This plate closes the front of a plug-in power supply and passes a 150 N handle pull into the case, whose inner faces lie at y 0.8 and 85.4, z 1 and 37.7 (mm from the lower left corner of the front face, y right, z up). It carries a snap-in mains inlet (cut-out 19.8 x 27.4 at 19, 19.25), a 6 mm lamp (35, 26) and a 40 mm fan (60, 20), where the case's floor and top are cut away from y 39.6 to 80.4, with holes on a 32 square, of which upper left and lower right take M3 handle screws and the others 4 mm screws; a latch leaf 15 wide passes at y 0.8 to 1.8, z 19.4, and must be stopped after 3.6 of inward travel. M3 case screws arrive 22.7 behind the face through the left wall (z 31.3), 6.2 behind through the top (y 31), and 7.2 behind through floor (y 20) and right wall (z 19.25); 60,000 are needed yearly.

One blank of 1.0 galvanised DX51D from a progressive die does all of this. Flanges fold back along the case's four inner faces. Each has a drawn and tapped collar, which doubles the thread to 2 mm, four turns of M3, without a nut.

The left flange is split by a notch 16.2 high, 0.6 clear of the leaf on each side. The notch's edge at y 5.4 is the latch stop, so the stop costs no extra piece.

Round the fan the sheet grows to a 40 mm square, to back the whole frame. The air opening is a 36 mm circle with flats 34 apart, which keeps a 3 mm rim at each side. The handle's pull leaves mostly by the right flange, 4.9 beyond the fan: at most 105 N x 4.9 / 5.45 = 94 MPa, which mild sheet bears.

The model, in FreeCAD:

```python
"""Front panel. Carries fan, handle, inlet and lamp; the edge of its notch stops the latch.

x runs forward from the rear of the case, and the front face lies at x = 196.5; y and z are those of the brief."""

import FreeCAD as App
import Part
from FreeCAD import Vector
from math import cos, radians, tan

LENGTH, WIDTH, HEIGHT = 196.5, 86.4, 38.5
T = 0.8  # cover; the case's bends have an inside radius of one thickness
BASE_T, PANEL_T = 1.0, 1.0  # the case's floor and right wall; this panel
FRONT, ROOF, FAR = LENGTH - PANEL_T, HEIGHT - T, WIDTH - BASE_T  # inner faces of panel, top and far wall
FLANGE = 12
M3 = 3
COLLAR = 1.0
WALL_SCREW, TOP_SCREW = (173.8, 31.3), (190.3, 31)
FLOOR_SCREW, EAR_SCREW = (189.3, 20), (189.3, HEIGHT / 2)
FAN = 40
FAN_PITCH = 32
FAN_Y = 60
FAN_Z = 20
FAN_GAP = 0.4
FAN_NEAR, FAN_FAR = FAN_Y - FAN / 2 - FAN_GAP, FAN_Y + FAN / 2 + FAN_GAP
HANDLE_HOLES = [(FAN_Y + s * FAN_PITCH / 2, FAN_Z - s * FAN_PITCH / 2) for s in (-1, 1)]
FAN_HOLES = [(FAN_Y + s * FAN_PITCH / 2, FAN_Z + s * FAN_PITCH / 2) for s in (-1, 1)]
FAN_HOLE = 3.4
FAN_SCREW = 4
INTAKE = 36
INTAKE_FLATS = 34
INLET_AT = (19, HEIGHT / 2)
INLET_HOLE = (19.8, 27.4)
LAMP_AT = (35, 26)
LAMP_HOLE = 6
LATCH_Z = 19.4
LEAF_T = 1.0
LEAF_WIDTH = 15
ROOT_X = 154
LATCH_SWING = 4.8
LEAF_STOP = T + LEAF_T + (LENGTH - ROOT_X) * tan(radians(LATCH_SWING))


def bent(depth, points, t):
    """Sheet of thickness t, extruded by the vector depth, whose middle runs through points; t is also the radius inside the bends."""
    ways = [(b - a).normalize() for a, b in zip(points, points[1:])]
    r = t + t / 2
    stations = [(points[0], ways[0])]
    for corner, before, after in zip(points[1:], ways, ways[1:]):
        half = before.getAngle(after) / 2
        crown = corner + (after - before).normalize() * (r * (1 / cos(half) - 1))
        setback = r * tan(half)
        stations += [(corner - before * setback, before), (crown, (before + after).normalize()), (corner + after * setback, after)]
    stations.append((points[-1], ways[-1]))
    left, right = ([p + depth.cross(way).normalize() * side for p, way in stations] for side in (t / 2, -t / 2))
    edges = []
    end = right[0]
    for face in (left, right[::-1]):
        edges.append(Part.LineSegment(end, face[0]).toShape())
        end = face[0]
        for k in range(1, len(face) - 1, 3):
            edges.append(Part.LineSegment(end, face[k]).toShape())
            edges.append(Part.Arc(face[k], face[k + 1], face[k + 2]).toShape())
            end = face[k + 2]
        edges.append(Part.LineSegment(end, face[-1]).toShape())
        end = face[-1]
    return Part.Face(Part.Wire(edges)).extrude(depth)


def plate(u0, u1, v0, v1):
    """A rectangle between limits in y and z, as thick as the panel."""
    return Part.makeBox(t, u1 - u0, v1 - v0, Vector(FRONT, u0, v0))


def patch(u0, u1, v0, v1, radius):
    """A rounded rectangle between limits, as thick as the panel."""
    body = plate(u0, u1, v0, v1)
    corners = [e for e in body.Edges if abs(e.tangentAt(e.FirstParameter).x) > 0.9]
    return body.makeFillet(radius, corners)


def disc(y, z, radius):
    """A disc about y and z, as thick as the panel."""
    return Part.makeCylinder(radius, t, Vector(FRONT, y, z), Vector(1, 0, 0))


def collar(body, spot, normal):
    """Body with a drawn and tapped collar that stands on its face at spot."""
    boss = Part.makeCylinder((M3 + t) / 2, COLLAR, spot, normal)
    bore = Part.makeCylinder(M3 / 2, 2 * COLLAR, spot - normal * COLLAR, normal)
    return body.fuse(boss).cut(bore)


t = PANEL_T
x, back, side, low, high = LENGTH - t / 2, LENGTH - FLANGE, T + 2 * t, BASE_T + 2 * t, ROOF - 2 * t
notch, span = (LATCH_Z - LEAF_WIDTH / 2 - 0.6, LATCH_Z + LEAF_WIDTH / 2 + 0.6), (side + 1.5, FAN_NEAR - 1.5)

top_and_floor = [(back, ROOF - t / 2), (x, ROOF - t / 2), (x, BASE_T + t / 2), (back, BASE_T + t / 2)]
ear = [(x, FAN_FAR), (x, FAR - t / 2), (back, FAR - t / 2)]
panel = plate(side, FAN_Y, low, high)
panel = panel.fuse(plate(FAN_Y, FAR - 2 * t, BASE_T, ROOF))
panel = panel.fuse(patch(FAN_Y - FAN / 2, FAN_Y + FAN / 2, FAN_Z - FAN / 2, FAN_Z + FAN / 2, 1.5))
panel = panel.fuse(bent(Vector(0, span[1] - span[0], 0), [Vector(u, span[0], v) for u, v in top_and_floor], t))
panel = panel.fuse(bent(Vector(0, 0, high - low), [Vector(u, v, low) for u, v in ear], t))
for z0, z1, end in ((low + 0.5, notch[0], back), (notch[1], high - 0.5, WALL_SCREW[0] - 4.5)):
    wall = [Vector(x, LEAF_STOP, z0), Vector(x, T + t / 2, z0), Vector(end, T + t / 2, z0)]
    panel = panel.fuse(bent(Vector(0, 0, z1 - z0), wall, t))
panel = panel.removeSplitter()

flats = INTAKE_FLATS / 2
intake = disc(FAN_Y, FAN_Z, INTAKE / 2).common(plate(FAN_Y - flats, FAN_Y + flats, FAN_Z - flats, FAN_Z + flats))
inlet = patch(
    INLET_AT[0] - INLET_HOLE[0] / 2,
    INLET_AT[0] + INLET_HOLE[0] / 2,
    INLET_AT[1] - INLET_HOLE[1] / 2,
    INLET_AT[1] + INLET_HOLE[1] / 2,
    1,
)  # cut-out of a snap-in C14
panel = panel.cut(intake).cut(inlet).cut(disc(*LAMP_AT, LAMP_HOLE / 2))
for spot in FAN_HOLES:
    panel = panel.cut(disc(*spot, FAN_SCREW / 2 + 0.2))
for spot in HANDLE_HOLES:
    panel = panel.cut(disc(*spot, FAN_HOLE / 2))
panel = panel.cut(patch(0, LEAF_STOP, *notch, 0.5))
for z in (low - 0.5, high + 0.5):
    panel = panel.cut(patch(span[1], FAN_Y - FAN / 2, z - 1.5, z + 1.5, 0.5))

panel = collar(panel, Vector(*TOP_SCREW, ROOF - t), Vector(0, 0, -1))
panel = collar(panel, Vector(*FLOOR_SCREW, BASE_T + t), Vector(0, 0, 1))
panel = collar(panel, Vector(WALL_SCREW[0], T + t, WALL_SCREW[1]), Vector(0, 1, 0))
panel = collar(panel, Vector(EAR_SCREW[0], FAR - t, EAR_SCREW[1]), Vector(0, -1, 0))

result = panel.removeSplitter()
Part.show(result)
```
